A robot's welding torch must be gripped firmly yet stay insulated from the arm. Measure along the torch from the middle of its clamp. The clamp has a 30 mm bore in two halves, from -25 to +25 mm, and closes with four M5 screws. The torch's brass body is 24.1 mm across from -56 to +15 mm; above it a 24 mm rubber boot continues. A 5 mm ceramic pin in the clamp's rear half enters the body at +8.5 mm. Two M5 set screws in the body's front, at -38 and -50 mm, must stay reachable. The body is live at welding voltage and gets hot; spatter and dust settle on it. We need 40 a year.

The gap between body and clamp is 3 mm, and whatever fills it must insulate, take heat and not creep under the screws. Phenolic laminate does all three; common thermoplastics would soften and let the torch slip.

It is a turned tube, 24 mm inside, 30 mm outside and 83 mm long. It covers the body from -58 mm, 2 mm past its end, up to +25 mm, where it overlaps the boot by 10 mm.

A rigid tube wouldn't pass on the clamp's grip, so a 1.5 mm slit runs the whole length. Left open, it would part body and clamp by only 3 mm of air. Under the clamp it could hardly be cleaned, and a bridge of spatter or metal dust would put the welding voltage on the arm. So the slit is filled flush over all its 83 mm with neutral-cure silicone, which is soft enough to let the sleeve close. It must be the alkoxy type, since oxime types can attack brass. It goes in once the sleeve and then the boot are on the body, and cures before the torch is clamped, so that it isn't squeezed out. The bore is slightly under the body's size: the sleeve springs on and stays put during assembly.

A 5.5 mm hole at the back lets the ceramic pin through, and two more in front reach the set screws without taking the sleeve off.

The model, in CadQuery:

```python
"""Torch sleeve. Its lower end lies on z = 0, which is -58 mm from the clamp's middle; +X is the torch's front."""

import cadquery as cq

CLEAR = {3: 3.4, 4: 4.5, 5: 5.5, 6: 6.6, 8: 9, 10: 11, 12: 13.5, 16: 18}
LEAD_IN = 0.5

CLAMP_BORE = 30
TORCH_PIN_Z = 8.5
NECK_TOP = -32
BODY_D = 24
BODY_END = -56
NECK_SCREW_Z = (NECK_TOP - 6, BODY_END + 6)
SLEEVE_Z, SLEEVE_L = BODY_END - 2, 83
SLEEVE_SLIT = 1.5  # the slit is filled with silicone at assembly

# a plain ring with its four edges broken
sleeve = (
    cq.Workplane("XY")
    .circle(CLAMP_BORE / 2)
    .circle(BODY_D / 2)
    .extrude(SLEEVE_L)
    .edges("%CIRCLE")
    .chamfer(LEAD_IN)
)

slit = cq.Workplane("XY").box(SLEEVE_SLIT, CLAMP_BORE, SLEEVE_L, centered=(True, False, False))

pin_hole = (
    cq.Workplane("YZ")
    .center(0, TORCH_PIN_Z - SLEEVE_Z)
    .circle(CLEAR[5] / 2)
    .extrude(-CLAMP_BORE)
)

key_holes = (
    cq.Workplane("YZ")
    .pushPoints([(0, z - SLEEVE_Z) for z in NECK_SCREW_Z])
    .circle(CLEAR[5] / 2)
    .extrude(CLAMP_BORE)
)

result = sleeve.cut(slit).cut(pin_hole).cut(key_holes)
```
